Inside the outer end of a drone's tubular arm, two M4 screws need threads to pull against. The tube is 15.6 mm wide and 12.6 mm high inside, with 1.8 mm corners and 1.2 mm walls. The screws come up through its floor 16 and 33 mm from the outer end and reach 4.4 mm above the floor; lift on the motor pulls the inner one with about 70 N. Three 3.4 mm motor wires start 8 mm outside the tube, 2 mm above its floor, and have to pass into it over this part without chafing on the tube's sawn edge. The motor's mount runs on flat under the tube and beyond its end. The part must find its own position, because nobody can see or reach inside. Production is 1,600 a year.

Nobody can reach in to hold a nut, so both threads share one bar, which is glued to the tube's floor.

The bar is milled from 6061-T6, 5 mm thick. The screws engage 4.4 mm of that and stop 0.6 mm below its top, so they can't touch the wires. Above it 7.6 mm of height remains for them. The width is 11.8 mm because the floor is flat for only 15.6 - 2 × 1.8 = 12 mm between its corners.

A lip at the outer end sets the position. It reaches 4 mm out of the tube and drops 1.1 mm in front of the 1.2 mm wall, so the bar stops there with its threads over the holes and stays clear of the mount below.

From the lip's tip the top rises at 30° to full thickness. The wires climb this ramp and never meet the sawn edge. The bar runs 39 mm into the tube, 6 mm past the inner thread's axis.

The part in OpenSCAD (millimetres):

```openscad
// Nut bar. The origin lies on the arm's floor, at its end.

$fn = 96;
eps = 0.01;

ARM_TO = 394;
TIP_SCREWS_R = [361, 378];

// its lip stops on the arm's end, and its ramp keeps the wires off that edge
NUT_BAR_L = 39;
NUT_BAR_W = 11.8;
NUT_BAR_T = 5;
NUT_BAR_LIP = [4, 1.1];
NUT_BAR_RAMP = 30;
NUT_BAR_RUN = NUT_BAR_T / tan(NUT_BAR_RAMP);

lip = NUT_BAR_LIP[0];
drop = NUT_BAR_LIP[1];

module profile() {
    polygon([
        [-NUT_BAR_L, 0],
        [0, 0],
        [0, -drop],
        [lip, -drop],
        [lip, 0],
        [lip - NUT_BAR_RUN, NUT_BAR_T],
        [-NUT_BAR_L, NUT_BAR_T]
    ]);
}

module bar() {
    difference() {
        rotate([90, 0, 0])
            linear_extrude(height = NUT_BAR_W, center = true)
                profile();
        for (r = TIP_SCREWS_R)
            translate([r - ARM_TO, 0, -eps])
                cylinder(h = NUT_BAR_T + 2 * eps, r = 4 / 2);
    }
}

bar();
```
